The left wing panel of a 2 m drone, left as seen from the front and so on its starboard side, needs its upper skin, 60 a year.

Datum: the aircraft's centreline, and the root's leading edge at 108 mm out. Sizes are mm outboard / mm aft.

- Section: 12% thick, cambered; surface file supplied. Chord 280 at the root, 194 at 690 out, 27 at the tip, 1,000 out. The skin meets the lower one at the leading edge, with lap strips inside.
- Root edge: runs inward 7 degrees going aft.
- Aileron: 235 to 775 out, hinge line 199 aft, nose radius 8 falling to 4.2.
- Servo bay: 64 mm square, centred at 424 / 141. A pushrod runs aft from it at 439 out.
- Ribs and stringers carry the skin; inboard, the stringers are 32 to 43 mm apart.
- Load: 4 g, about 650 Pa of lift over the panel.
- Sun and light rain.

A shallow double curve just over 900 mm long, 60 times a year, suits vacuum forming: one simple tool, then a router for the outline. ABS forms well, bonds and takes paint.

The sheet is 0.7 mm thick. Over about 0.15 m2 that weighs 110 g; a 1.0 mm skin would add nearly 50. So thin a sheet can't stay flat on its own, and relies on the close stringers. Whether it holds to 4 g without buckling is to be tested.

The router cuts the toed root edge and the aileron's bay, which ends 6 mm ahead of the hinge line at the inner end and about 3 at the outer, so the skin overlaps the aileron's round nose. Its inner corners have the cutter's radius of 2 mm. The servo bay is square with 5 mm corners, and a 15 mm slot joins it to the aileron's bay for the pushrod.

At the trailing edge the skin tapers to nothing over its last 3 mm. Neither the tool nor the router makes that: the underside is sanded down there after trimming, so that it closes on the lower skin.

CAD program (build123d, mm):

```python
"""Upper skin L, the left as seen from the front.

x = 0 is the aircraft's centreline, and the finished skin lies toward -x. y runs aft, with the root's leading edge at 397; z runs up from the chord plane.
"""

import math
from functools import cache
from build123d import *

SKIN = 0.7
WING = ([(60, 396, 678), (260, 401, 665), (410, 410, 654), (560, 423, 643), (690, 441, 635), (785, 459, 631),  # span, leading edge, trailing edge
         (865, 484, 628), (934, 519, 626), (975, 551, 624), (992, 572, 619), (1000, 586, 613)], 0.12, 0.07)
TIP_X, ROOT_X, ROOT_Y, ROOT_TOE = 1000, 108, 397, 7
ROOT_GAP = 0.3
AILERON_IN = 235
AILERON_OUT = 775
AILERON_HINGE = (596, 2.5)
AILERON_NOSE = (8, 4.2)
FLAP_GAP = 0.6
BAY_X = 424
BAY_Y = 538
BAY = (64, 64)
BLISTER_X = 435


def steps(first, last, count):
    return [first + (last - first) * k / count for k in range(count + 1)]


def row_at(rows, at):
    """The sizes at one place, on smooth curves through the rows that never overshoot them."""
    k = max(0, min(len(rows) - 2, sum(row[0] <= at for row in rows) - 1))
    step = rows[k + 1][0] - rows[k][0]
    t = (at - rows[k][0]) / step

    def slope(i, c):
        p, q = ((rows[j + 1][c] - rows[j][c]) / (rows[j + 1][0] - rows[j][0]) for j in (max(i - 1, 0), min(i, len(rows) - 2)))
        return 2 * p * q / (p + q) * step if p * q > 0 else 0

    return [(1 - t) ** 2 * ((1 + 2 * t) * rows[k][c] + t * slope(k, c)) + t * t * ((3 - 2 * t) * rows[k + 1][c] + (t - 1) * slope(k + 1, c))
            for c in range(1, len(rows[0]))]


def outline(*runs):
    """A closed wire: a spline through each run of points, and a straight line over each gap between runs."""
    runs, edges = [[Vector(p) for p in run] for run in runs], []
    for run, following in zip(runs, runs[1:] + runs[:1]):
        if len(run) > 1:
            edges.append(Edge.make_spline(run, parameters=list(range(len(run)))))
        if (run[-1] - following[0]).length > 1e-6:
            edges.append(Edge.make_line(run[-1], following[0]))
    return Wire(edges)


def half_thickness(u):
    """NACA four-digit section, one chord thick."""
    return 5 * (0.2969 * u ** 0.5 - 0.126 * u - 0.3516 * u ** 2 + 0.2843 * u ** 3 - 0.1036 * u ** 4)


def foil_point(surface, x, u, side, inset=0):
    """A point of the wing, at the share u of its chord, inset under the upper (1) or lower (-1) skin."""
    rows, thick, camber = surface
    lead, trail = row_at(rows, x)
    nose = lead + inset * math.hypot(1, lead - row_at(rows, x - 1)[0])
    z = (trail - lead) * (camber * u * (1 - u) + side * thick * half_thickness(u))
    return Vector(x, nose + (trail - nose) * u, z - side * inset * math.tanh(4 * u ** 0.5))


def foil_curve(surface, x, side, inset=0, end=1):
    return [foil_point(surface, x, end * v * v, side, inset) for v in steps(0, 1, 14)]


def wing_stations(first, last):
    """Places for sections, closer together toward the tip."""
    return [last - (last - first) * (0.1 * t + 0.9 * t * t) for t in steps(1, 0, 40)]


def root_x(y):
    return ROOT_X - (y - ROOT_Y) * math.tan(math.radians(ROOT_TOE))


def mirrored(part):
    with BuildPart() as other:
        add(mirror(part, Plane.YZ, mode=Mode.PRIVATE))
    return other.part


def skin_room(side, first):
    """What a wing skin encloses, run on past its rim."""
    def section(x):
        curve = foil_curve(WING, x, side, SKIN)
        return outline(curve, [(x, curve[-1].Y + 1, -3 * side)], [(x, curve[0].Y - 0.3, -3 * side)])

    return Solid.make_loft([section(x) for x in wing_stations(first, TIP_X - SKIN)])


def skin_cuts(side):
    """In plan: the root, the aileron's bay and, in the upper skin, the servo bay with the slot for the pushrod."""
    hinge, out = AILERON_HINGE[0], ROOT_GAP / 2
    with BuildSketch() as cuts:
        Polygon((0, 380), (root_x(380) + out, 380), (root_x(700) + out, 700), (0, 700), align=None)
        inner, outer = AILERON_IN - FLAP_GAP, AILERON_OUT + FLAP_GAP
        Polygon((inner, hinge - 0.75 * AILERON_NOSE[0]), (outer, hinge - 0.8 * AILERON_NOSE[1]), (outer, 700), (inner, 700), align=None)
        fillet([v for v in cuts.vertices() if v.X > inner - 1 and v.Y < hinge], 2)  # the cutter's radius
        if side > 0:
            with Locations((BAY_X, BAY_Y)):
                RectangleRounded(*BAY, 5)
            with Locations((BLISTER_X, hinge - 15)):
                Rectangle(15, 40)
    return cuts.sketch


def wing_skin(side):
    with BuildPart() as skin:
        add(Solid.make_loft([outline(foil_curve(WING, x, side)) for x in wing_stations(66, TIP_X)]))
        add(skin_room(side, 64), mode=Mode.SUBTRACT)
        extrude(skin_cuts(side), amount=30, both=True, mode=Mode.SUBTRACT)
    return skin.part


@cache
def make_upper_skin_r():
    return wing_skin(1)


@cache
def make_upper_skin_l():
    return mirrored(make_upper_skin_r())


result = make_upper_skin_l()
```
